The belt drive of a balancing machine is built on an upright steel plate, 30 mm thick, that stands across the bed. Near the operator it needs a foot that holds it upright and clamps it to the bed. 120 a year.

Measure across from the bed's centreline and along from the plate's face. The front rail is flat from 169 to 244 mm. Its T-slot, 14 wide, is centred at 205. In it slides a block with an M12 thread that reaches 26.5 mm below the rail. The block's neck is 13.7 wide and rises 3 mm above the rail; it should be carried along when the drive is moved.

A neighbouring pedestal may come within 82 mm of the plate's face, and the scraper on it, which is 28 high and lies 212 to 232 from the centreline, within 68. Keep between 100 and 250 mm from the centreline.

The belt can pull upwards with 400 N; assume that this foot takes it all. Foot and plate must stand on the rail as one flat face.

A flat block welded to the plate does the job. I laser-cut it from 18 mm S235, which welds without preheating, and machine its sole together with the plate's afterwards, which leaves the foot 15 thick, so weld distortion does not matter.

The foot reaches 62 mm from the plate, 20 short of the pedestal's limit and 6 short of its scraper's, and is 110 wide, covering the rail's full width. The 13.5 mm bolt hole is 34 from the plate's face. That leaves 25 mm between an M12 socket head and the plate, enough for the weld and a key.

With 400 N at that lever the root sees 14 N m, under 4 MPa. Thickness is therefore set by welding and clamping, not strength. An M12 x 40 bolt then ends 25 below the rail, inside the block.

A keyway 14 wide and 4 deep runs the length of the sole over the T-slot. The block's neck enters it with 1 mm to spare above. The keyway is open lengthwise, so it is the bolt, slackened but still in its thread, that carries the block along with the drive. The two free corners are rounded by 4 mm.

CAD program (build123d, mm):

```python
"""Front drive foot: x from the plate's face, y toward the rear from the foot's middle, which lies 190 in front of the bed's centreline, z up from the rail."""

import math
from build123d import *

RIGHT = (1, 0, 0)
BACK = (0, 1, 0)
UP = (0, 0, 1)
CUT = Mode.SUBTRACT
SLOT_Y = 205
SLOT_THROAT = 14
KEY_SEAT = 4
TAB_L, TAB_W, TAB_T, TAB_Y, TAB_BOLT = 62, 110, 15, 190, 34
BOLT_HOLE = 13.5  # ISO 273, for M12


def mid(ends):
    return (ends[0] + ends[1]) / 2


def span(ends):
    return ends[1] - ends[0]


def at(point, z=UP, x=None):
    """A place whose z axis points along z."""
    return Location(Plane(origin=point, z_dir=z, x_dir=x or (BACK if abs(z[0]) > 0.5 else RIGHT)))


def outline(points, plane):
    """A sketch through the points; a third number is that corner's radius."""
    with BuildSketch(plane) as sketch:
        Polygon(*[p[:2] for p in points], align=None)
        for radius in sorted({p[2] for p in points if len(p) > 2}):
            fillet([v for v in sketch.vertices() if any(p[2:] == (radius,) and math.dist(p[:2], (v.X, v.Y)) < 1e-4 for p in points)], radius)
    return sketch.sketch


def prism(points, plane, depth, mode=Mode.ADD):
    extrude(outline(points, plane), depth, dir=plane.z_dir, mode=mode)


def about(size, centre=0):
    return centre - size / 2, centre + size / 2


def block(x, y, z, mode=Mode.ADD):
    with Locations((mid(x), mid(y), mid(z))):
        Box(abs(span(x)), abs(span(y)), abs(span(z)), mode=mode)


def rounds(d, points, way, length, mode=Mode.ADD):
    with Locations(*[at(p, way) for p in points]):
        Cylinder(d / 2, length, align=(Align.CENTER, Align.CENTER, Align.MIN), mode=mode)


def holes(d, points, way, depth):
    rounds(d, points, way, depth, CUT)


def drive_tab(side):
    keyway = side * (SLOT_Y - TAB_Y)
    prism([(0, -TAB_W / 2), (TAB_L, -TAB_W / 2, 4), (TAB_L, TAB_W / 2, 4), (0, TAB_W / 2)], Plane.XY, TAB_T)
    holes(BOLT_HOLE, [(TAB_BOLT, keyway, 0)], UP, TAB_T)
    block((0, TAB_L), about(SLOT_THROAT, keyway), (0, KEY_SEAT), CUT)


with BuildPart() as foot:
    drive_tab(-1)

result = foot.part
```
